Background: a thumb rolls this wheel to drive a rack in a hand pump. It is one rim and the gear; a separate cheek closes the other end. Distances run along the axle from the rim's outer face.

- Rack: 6 mm wide, module 0.8, 25 degrees, teeth 1.10 mm thick at the reference line, which is 5.76 mm from the axle.
- Cheek: meets the gear's end at 8.0 mm, with a square plug of 5.3 mm, corners 1.05 mm, reaching in 2.2 mm.
- Pin: 3.4 mm, turning with the wheel. Its barb, 0.3 mm high and 1.3 mm long, must catch behind a step at 4.2 mm.
- Stop: a cradle of 10.8 mm radius on the rack lands on the rim.
- An ear of the housing covers the outer face near the axle, 0.35 mm away.
- Thumb: up to 30 N at the rim.
- Steam at 121 °C.
- Yearly need: 100,000.

The cradle sets the rim at 21.6 mm. Fourteen teeth of module 0.8 have a pitch radius of 5.6 mm, and shifting them out by 0.16 mm meets the rack's line and thickens them. The thumb then moves 1.93 times as far as the rack.

At 30 N the teeth carry 30 x 10.8 / 5.6 = 58 N. The worst single contact bends a tooth over an arm of about 1.0 mm, at a root 1.6 mm thick, which gives 23 MPa. Polypropylene yields at about 30 MPa and bears the steam. The gear is 6.4 mm wide, 0.4 mm more than the rack.

A 5.2 mm square socket takes the cheek's plug. It goes deeper than the plug, down to 4.2 mm, and its floor is the step for the barb.

With one rim only, teeth, socket and 72 fine knurls all lie along the mould's pull. The gate sits in a well 0.5 mm deep, so that its stub cannot rub on the ear.

CAD program (build123d, mm):

```python
"""Wheel. One rim and the pinion, with a square socket whose floor is the step for the pin's barb."""

import math
from build123d import *

CORE_TAPER = 0.2  # draft of the short round cores, a side
WHEEL_D = 21.6
RIM_W, PINION_W = 1.6, 6.4
KNURLS, KNURL_D, KNURL_DEPTH = 72, 0.7, 0.15
MODULE = 0.8
TEETH, PRESSURE_ANGLE, SHIFT, BACKLASH, ROOT_R = 14, 25, 0.2, 0.12, 0.25  # for 30 N of thumb against a stop
PINION_GAIN = 0.1  # thickness that the pinion's teeth take from the rack's, to even their strength
SQUARE = 5.2
SQUARE_R = 1
WELL_X, WELL_D, WELL_DEPTH = 3.5, 2.2, 0.5  # a well in the rim, under the ear, sinks the gate's vestige
PIN_D = 3.4
BARB_Z = 4.2
PITCH_R, TOOTH_PITCH = MODULE * TEETH / 2, math.pi * MODULE
UP = (Align.CENTER, Align.CENTER, Align.MIN)


def rim():
    """The knurled outline of the wheel's rim."""
    with BuildSketch() as outline:
        Circle(WHEEL_D / 2)
        with PolarLocations(WHEEL_D / 2 + KNURL_D / 2 - KNURL_DEPTH, KNURLS):
            Circle(KNURL_D / 2, mode=Mode.SUBTRACT)
    return outline.sketch


def pinion():
    """Involute teeth, the first on +x."""
    angle = math.radians(PRESSURE_ANGLE)
    base, root, tip = PITCH_R * math.cos(angle), PITCH_R + (SHIFT - 1.25) * MODULE, PITCH_R + (SHIFT + 1) * MODULE
    thickness = (TOOTH_PITCH - BACKLASH) / 2 + PINION_GAIN + 2 * SHIFT * MODULE * math.tan(angle)

    def flank(r):
        roll = math.acos(base / r)
        half = thickness / (2 * PITCH_R) + math.tan(angle) - angle - math.tan(roll) + roll
        return r * math.cos(half), r * math.sin(half)

    with BuildSketch() as tooth:
        with BuildLine():
            face = Spline([flank(base + (tip - base) * i / 5) for i in range(6)])
            Polyline(face @ 1, (flank(tip)[0], 0), (0, 0), face @ 0)
        make_face()
        mirror(about=Plane.XZ)
    with BuildSketch() as outline:
        Circle(root)
        with PolarLocations(0, TEETH):
            add(tooth.sketch)
        fillet(outline.vertices().group_by(lambda v: round(Vector(v).length, 2))[0], ROOT_R)
    return outline.sketch


with BuildPart() as wheel:
    extrude(rim(), amount=RIM_W, dir=(0, 0, 1))
    with BuildSketch(Plane.XY.offset(RIM_W)):
        add(pinion())
    extrude(amount=PINION_W, dir=(0, 0, 1))
    with BuildSketch(Plane.XY.offset(BARB_Z)):
        RectangleRounded(SQUARE, SQUARE, SQUARE_R)
    extrude(amount=PINION_W, mode=Mode.SUBTRACT)
    Hole(PIN_D / 2)
    with Locations((WELL_X, 0, 0)):
        Cone(WELL_D / 2, WELL_D / 2 - CORE_TAPER, WELL_DEPTH, align=UP, mode=Mode.SUBTRACT)

result = wheel.part
```
